- Seals a pool vacuum's removable cup to the pump housing that plugs into it. The cup comes off by hand at every emptying, so it must slide easily.
- Datum: z up from the cup's rim, and the cup's outer outline at the seal: 119.8 mm wide, y −61.9 to +61, sides bowed to 170 mm radius, front and rear to 150 mm, corners 13 mm.
- Housing groove: z −30 to −23, floor 5.9 mm inside that outline, edges 3.9 mm (below) and 3.7 mm (above) inside it.
- Cup wall: its inner face lies 3.1 mm inside the outline.
- Motion: the housing enters the cup downward.
- Pressure: 9 kPa, higher above the seal.
- Chlorinated and salt water.
- 50,000 a year.

A solid ring squeezed all round a perimeter of this length would make the cup hard to pull off. I use a thin lip instead, moulded in silicone with a foot that sits in the groove.

The foot is 6.8 mm high, 0.2 mm less than the groove, and about 1 mm thick. It is moulded 0.7 mm too small all round, a stretch of little over 1%, so it lies tight on the groove's floor even along the nearly flat faces.

The lip is about 1 mm thick and leans outward as it rises. Its tip is moulded 3.0 mm inside the outline, and the stretch carries it out to 2.3 mm, 0.8 mm past the cup's wall. It opens upward for two reasons: the higher pressure above gets behind it and spreads it on the wall, and its tip trails as the housing goes down into the cup, so it does not fold back.

The stretch moves the gasket's outside 0.7 mm outward too, so I mould the lip and the foot's outer face 0.7 mm further in than they stand on the housing. Without that, the tip would stand 1.5 mm past the cup's wall, and the solid rubber at the lip's root 0.5 mm past it, squeezed all round, which would make the cup hard to pull off. With it, the root clears the wall by 0.2 mm, and only the thin lip touches.

The model, in FreeCAD:

```python
"""Cup gasket. Stretched into the pump housing's groove; its thin lip wipes the cup, and the pump's pressure spreads it"""

import math
import FreeCAD as App
import Part
from FreeCAD import Vector

SIDE_R, FACE_R, CORNER_R, WIDEST_Y = 170, 150, 13, -10
BAND_ROW = (59.9, -61.9, 61)  # the cup's outline at the gasket
GASKET_Z, GASKET_GROOVE, GASKET_STRETCH, GASKET_LIP = (-30, -23), 5.9, 0.7, (3, 1)  # insets from that outline; the lip's tip, before the stretch carries it outward, and thickness


def outline(z, half, front, rear, inset=0):
    """The body's section: four crowned faces joined by round corners."""
    side = Vector(half - SIDE_R, WIDEST_Y, z)
    arcs = []
    for y, way in ((front, -1), (rear, 1)):
        face = Vector(0, y - way * FACE_R, z)
        a, b, step = SIDE_R - CORNER_R, FACE_R - CORNER_R, face - side
        run = (a * a - b * b + step.Length**2) / (2 * step.Length)
        step.normalize()
        corner = side + step * run + Vector(-step.y, step.x, 0) * (way * math.sqrt(a * a - run * run))
        to_face, to_side = (corner - face).normalize(), (corner - side).normalize()
        arcs.append([corner + v.normalize() * (CORNER_R - inset) for v in (to_face, to_face + to_side, to_side)])
    right = [*arcs[0], Vector(half - inset, WIDEST_Y, z), *arcs[1][::-1]]
    points = [*right, Vector(0, rear - inset, z), *(Vector(-p.x, p.y, z) for p in right[::-1]), Vector(0, front + inset, z), right[0]]
    return Part.Wire([Part.Arc(*points[k:k + 3]).toShape() for k in range(0, 16, 2)])


def band(*steps):
    """A length of the pump housing's outline through (z, inset) steps."""
    return Part.makeLoft([outline(z, *BAND_ROW, inset) for z, inset in steps], True, True)


low, high, (tip, lip), back = GASKET_Z[0] + 0.1, GASKET_Z[1] - 0.1, GASKET_LIP, GASKET_GROOVE - 0.3
gasket = band((low, back - 1), (high - 1.4, tip), (high - 0.9, tip + 0.1))
gasket = gasket.cut(band((low + 2, back - 0.45), (high - 0.9, tip + lip - 0.15)))
gasket = gasket.fuse(band((low, back - 0.1), (high, back + 0.1))).removeSplitter()
gasket = gasket.cut(band((low, GASKET_GROOVE + GASKET_STRETCH + 0.05), (high, GASKET_GROOVE + GASKET_STRETCH - 0.05)))

result = gasket.removeSplitter()
Part.show(result)
```
